A robot's wrist must come off its forearm tube quickly, with none of its eight screws removed. This part ends the tube. Zero is the wrist's face; heights run toward the tube.

- Wrist: recess 56 mm across, 6.5 mm deep. M3×10 hexagon screws with 7 mm washers wait in the face round it, on a 62 mm circle, at 45°, 75°, 105°, 135° and opposite these. A 5.5 mm open spanner tightens them from the side.
- A radial M3 set screw in the wrist at 0°, height −3, fixes the angle.
- Tube: starts at height 10, 75 mm outside, bored to 68.6 mm for 29 mm, with a 3.05 mm keyway at 0°, 5.5 mm long and 2.2 mm deep.
- A rubber band, 7 mm wide where it grips and 8.25 mm over its bead, is stretched on 72 mm from height 0. It hides the screws and seals against a face at height 8.
- Wires pass through the middle.
- Load: 50 Nm of bending.
- Yearly: 4,000.

Screws that stay in place call for keyholes. The part's 2.5 mm plate has eight 7.6 mm holes that pass the washers, each leading into a 3.4 mm slot. The wrist goes in, turns 15° and is tightened.

It is turned from 6061-T6, and the keyholes are milled. A groove behind the plate, 4 mm high and down to 53 mm, gives room for heads and spanner, with 1.5 mm above a tight head to slacken it. The band closes this groove, against a 75 mm collar.

The plate is the weak spot. At 50 Nm the outermost screw pulls with about 500 N, 3 mm from the pilot's edge. Between two holes 10 mm of width remains there, which gives about 150 MPa, roughly half of yield. The neck in the groove sees under 7 MPa.

A 55.9 mm pilot centres the wrist, with a hole for the set screw. The 68.5 mm sleeve is bonded in the tube, and a pin pressed into it sits in the keyway.

The model, in build123d:

```python
"""Forearm wrist end."""

import math
from collections import namedtuple
from types import SimpleNamespace as Sizes
from build123d import *

FOREARM = 392.2
CLEARANCE = {2.5: 2.9, 3: 3.4, 4: 4.5, 6: 6.6}
DRILL_POINT = 118
LEAD_IN = 0.5
BOND = 0.1
PRESS = 0.04
SEAM_GAP = 1
SEAM_PLAY = 0.1
PIN_D = 3
PIN_LENGTH = 6
EIGHT = [22.5 + 45 * k for k in range(8)]
SMALL_SEAM = Sizes(outside=75, band=76.6, seat=72, bore=66, depth=7, wall=5, screw=3, length=8, angles=EIGHT)
WRIST_1_PORT = 45.5
KEYHOLE_CIRCLE, KEYHOLE_D, KEYHOLE_TWIST = 62, 7.6, 15
KEYHOLE_ANGLES = [side + a for side in (90, 270) for a in (-45, -15, 15, 45)]
KEYHOLE_PLATE, KEYHOLE_PILOT, KEYHOLE_SPIGOT, KEYHOLE_NECK, KEYHOLE_BORE, WRIST_COLLAR = 2.5, 56, 6, 53, 44, 2
UPPER_TUBE, FORE_TUBE = Sizes(d=86, bore=78, flare=12), Sizes(d=75, bore=68, flare=11)
TUBE_LAP = 28
TUBE_SKIM = 0.6
SLEEVE_WALL = 4
TUBE_PIN_AT, TUBE_PIN_PROUD, KEYWAY = 3, 1.4, Sizes(width=3.05, depth=2.2, length=5.5, corner=1)  # a pin in each end clocks it in the tube
ELBOW_PORT = 72.5
FORE_TUBE.start = ELBOW_PORT + FORE_TUBE.flare
WRIST_SHOULDER = SMALL_SEAM.depth + SEAM_GAP + WRIST_COLLAR
FORE_TUBE.length = FOREARM - FORE_TUBE.start - WRIST_1_PORT - WRIST_SHOULDER
Drilling = namedtuple("Drilling", "at along d depth tap thread sink ream", defaults=(0, 0, 0, 0))  # depth: of the full diameter


def polar(r, angle, z=0):
    return Vector(r * math.cos(math.radians(angle)), r * math.sin(math.radians(angle)), z)


def point_length(d):
    return d / 2 / math.tan(math.radians(DRILL_POINT / 2))


def reamed(at, along, d, depth):
    return Drilling(Vector(at), Vector(along), round(d - 0.2, 1), depth + 0.5, ream=d)


def corners(section):
    """Expands the corners (r, z, c) of a section: c above 0 is a chamfer, below 0 a radius. Gives (point, arc centre or None)."""
    points, out = [Vector(*p[:2]) for p in section], []
    for k, corner in enumerate(section):
        here, c = points[k], corner[2] if len(corner) > 2 else 0
        back, on = (points[k - 1] - here).normalized(), (points[(k + 1) % len(points)] - here).normalized()
        half = math.radians(back.get_angle(on)) / 2
        leg = c if c >= 0 else -c / math.tan(half)
        centre = here + (back + on).normalized() * (-c / math.sin(half)) if c < 0 else None
        out += [(here + back * leg, None), (here + on * leg, centre)] if c else [(here, None)]
    return out


def outline(section, plane=Plane.XY):
    path = corners(section)
    with BuildSketch(plane) as sketch:
        with BuildLine():
            for (a, _), (b, centre) in zip(path[-1:] + path, path):
                if centre is None:
                    Line(a, b)
                else:
                    ThreePointArc(a, centre + ((a + b) / 2 - centre).normalized() * (a - centre).length, b)
        make_face()
    return sketch.sketch


def turn(section, mode=Mode.ADD, about=Plane.XY):
    """Revolves a section (r, z) about a plane's normal."""
    side = Plane(about.origin, x_dir=-about.x_dir, z_dir=about.y_dir)
    revolve(outline(section, side), Axis(about.origin, about.z_dir), mode=mode)


def ring_section(bore, d, z0, z1, edge=0):
    return [(bore / 2, z0, edge), (d / 2, z0, edge), (d / 2, z1, edge), (bore / 2, z1, edge)]


def drill(holes):
    tools = []
    for h in holes:
        r = (h.tap or h.ream or h.d) / 2
        full = h.thread or (h.depth - 0.5 if h.ream else h.depth)
        mouth = [(h.sink / 2 + 1, -1.3), (h.sink / 2 + 1, -1), (r, h.sink / 2 - r)] if h.sink else [(r, -0.01)]
        core = [(h.d / 2, full), (h.d / 2, h.depth)] if full < h.depth else []
        plane = Plane(h.at, z_dir=h.along)
        points = [(0, mouth[0][1]), *mouth, (r, full), *core, (0, h.depth + point_length(h.d))]
        section = Face(Wire.make_polygon([plane.from_local_coords((x, 0, z)) for x, z in points]))
        tools.append(Solid.revolve(section, 360, Axis(h.at, h.along)))
    add(tools, mode=Mode.SUBTRACT)


def radial(mouth, r, angle, z):
    """A place round a seam, and the way from there to its axis."""
    at = mouth.from_local_coords(polar(r, angle, z))
    return at, (mouth.from_local_coords((0, 0, z)) - at).normalized()


def keyway_floor(tube):
    return (tube.bore + TUBE_SKIM) / 2 + KEYWAY.depth


def tube_pin_hole(tube, shoulder):
    return reamed((keyway_floor(tube) - KEYWAY.depth, 0, shoulder + TUBE_PIN_AT), (-1, 0, 0), PIN_D - PRESS / 2, PIN_LENGTH - TUBE_PIN_PROUD)


def wrist_end_section():
    seam, tube, pilot = SMALL_SEAM, FORE_TUBE, (KEYHOLE_PILOT - SEAM_PLAY) / 2
    collar, sleeve, inside = seam.depth + SEAM_GAP, (tube.bore + TUBE_SKIM - BOND) / 2, tube.bore / 2 - SLEEVE_WALL
    top = collar + WRIST_COLLAR + TUBE_LAP
    return [(KEYHOLE_BORE / 2, -KEYHOLE_SPIGOT, LEAD_IN), (pilot, -KEYHOLE_SPIGOT, LEAD_IN), (pilot, 0), (seam.seat / 2, 0), (seam.seat / 2, collar), (tube.d / 2, collar),
            (tube.d / 2, collar + WRIST_COLLAR), (sleeve, collar + WRIST_COLLAR), (sleeve, top, 1), (inside, top, LEAD_IN), (inside, collar + 8), (KEYHOLE_BORE / 2, collar + 3)]


def alignment_seat():
    return Drilling(*radial(Plane.XY, KEYHOLE_PILOT / 2, 0, -KEYHOLE_SPIGOT / 2), 3.1, (KEYHOLE_PILOT - KEYHOLE_BORE) / 2 + 0.5)


with BuildPart() as end:
    turn(wrist_end_section())
    turn(ring_section(KEYHOLE_NECK, SMALL_SEAM.outside, KEYHOLE_PLATE, SMALL_SEAM.depth - 0.5), Mode.SUBTRACT)  # room for heads and spanner
    with BuildSketch(Plane.XY.offset(-KEYHOLE_SPIGOT)):
        for angle in KEYHOLE_ANGLES:
            with BuildLine(mode=Mode.PRIVATE) as way:
                CenterArc((0, 0), KEYHOLE_CIRCLE / 2, angle, KEYHOLE_TWIST)
            SlotArc(way.edge(), CLEARANCE[3])
            with Locations(polar(KEYHOLE_CIRCLE / 2, angle + KEYHOLE_TWIST)):
                Circle(KEYHOLE_D / 2)
    extrude(amount=KEYHOLE_SPIGOT + KEYHOLE_PLATE, mode=Mode.SUBTRACT)
    drill([alignment_seat(), tube_pin_hole(FORE_TUBE, WRIST_SHOULDER)])

result = end.part
```
